Customers hang their own cameras under our drone, and this part receives them. The camera comes on a 16 mm spigot, pointing up, with a cross hole for an M4 screw 5 mm below its tip. In flight it must neither fall out nor turn; on the ground the crew wants to nip it tight by hand first.

The part fixes under a 2 mm plate that has three 3.4 mm holes, 11.5 mm from the spigot's axis, at 60°, 180° and 300°. Other fittings start 28 mm from that axis. The camera weighs 1 kg and pulls with up to 30 N. Outdoor use, 40 a year.

A round spigot asks for a round socket: 30 mm across and 22 mm high, turned and bored from 6061-T6 bar, then anodised.

The bore is 16.2 mm, so a dirty spigot still slides in, and 18 mm deep with a closed end. The spigot's tip stops there, which puts its cross hole 13 mm above the mouth, exactly on the line of the M4 safety screw. That screw passes a 4.5 mm hole on one side and threads into nearly 7 mm of wall on the other. It stops the camera both falling and turning, and its head sits on a spot-faced flat.

A second M4 thread, 8 mm above the mouth and square to the first, takes a wing screw. It takes up the 0.2 mm of play by hand.

Three M3 threads in the top stand in the wall, with about 2 mm of metal on either side. Their angles keep them clear of both cross screws.

The part in OpenSCAD (millimetres):

```openscad
// Payload socket.

$fn = 96;

M3 = 3;
M3_PITCH = 0.5;
M3_DEPTH = 7;
M4 = 4;
CHIP_ROOM = 2;
LEAD_IN = 0.5;

// takes the 16 mm (5/8 inch) camera spigot
PAYLOAD_D = 30;
PAYLOAD_H = 22;
SPIGOT_D = 16;
SPIGOT_DEPTH = 18;
WING_Z = 8;

// an M4 through the spigot's safety hole, 5 from its tip
SPIGOT_PLAY = 0.2;
SAFETY_Z = 13;
SAFETY_SEAT = 14;
SAFETY_SPOT = 8;
M4_CLEAR = 4.5;

PAYLOAD_SCREWS = [for (a = [60, 180, 300]) 11.5 * [cos(a), sin(a)]];

eps = 0.01;

// A tapped hole from z = 0 down, with its chip room and drill point.
module tapped(size, pitch, depth) {
    r = size / 2;
    core = (size - pitch) / 2;
    floor_z = -depth - CHIP_ROOM;
    rotate_extrude()
        polygon([
            [0, eps], [r, eps], [r, -depth],
            [core, -depth], [core, floor_z], [0, floor_z - core * tan(31)]
        ]);
}

// The turned body with its spigot bore and lead-in chamfers.
module body() {
    r = PAYLOAD_D / 2;
    bore = (SPIGOT_D + SPIGOT_PLAY) / 2;
    rotate_extrude()
        polygon([
            [0, SPIGOT_DEPTH], [bore, SPIGOT_DEPTH],
            [bore, LEAD_IN], [bore + LEAD_IN, 0],
            [r - LEAD_IN, 0], [r, LEAD_IN],
            [r, PAYLOAD_H - LEAD_IN], [r - LEAD_IN, PAYLOAD_H],
            [0, PAYLOAD_H]
        ]);
}

difference() {
    body();

    for (p = PAYLOAD_SCREWS)
        translate([p.x, p.y, PAYLOAD_H])
            tapped(M3, M3_PITCH, M3_DEPTH);

    // wing screw, through the +x wall
    translate([0, 0, WING_Z])
        rotate([0, 90, 0])
            cylinder(d = M4, h = PAYLOAD_D / 2 + 1);

    // safety screw: tapped in the -y wall, clear and spot-faced in the +y wall
    translate([0, 0, SAFETY_Z])
        rotate([-90, 0, 0]) {
            cylinder(d = M4, h = 2 * PAYLOAD_D, center = true);
            cylinder(d = M4_CLEAR, h = PAYLOAD_D);
            translate([0, 0, SAFETY_SEAT])
                cylinder(d = SAFETY_SPOT, h = PAYLOAD_D);
        }
}
```
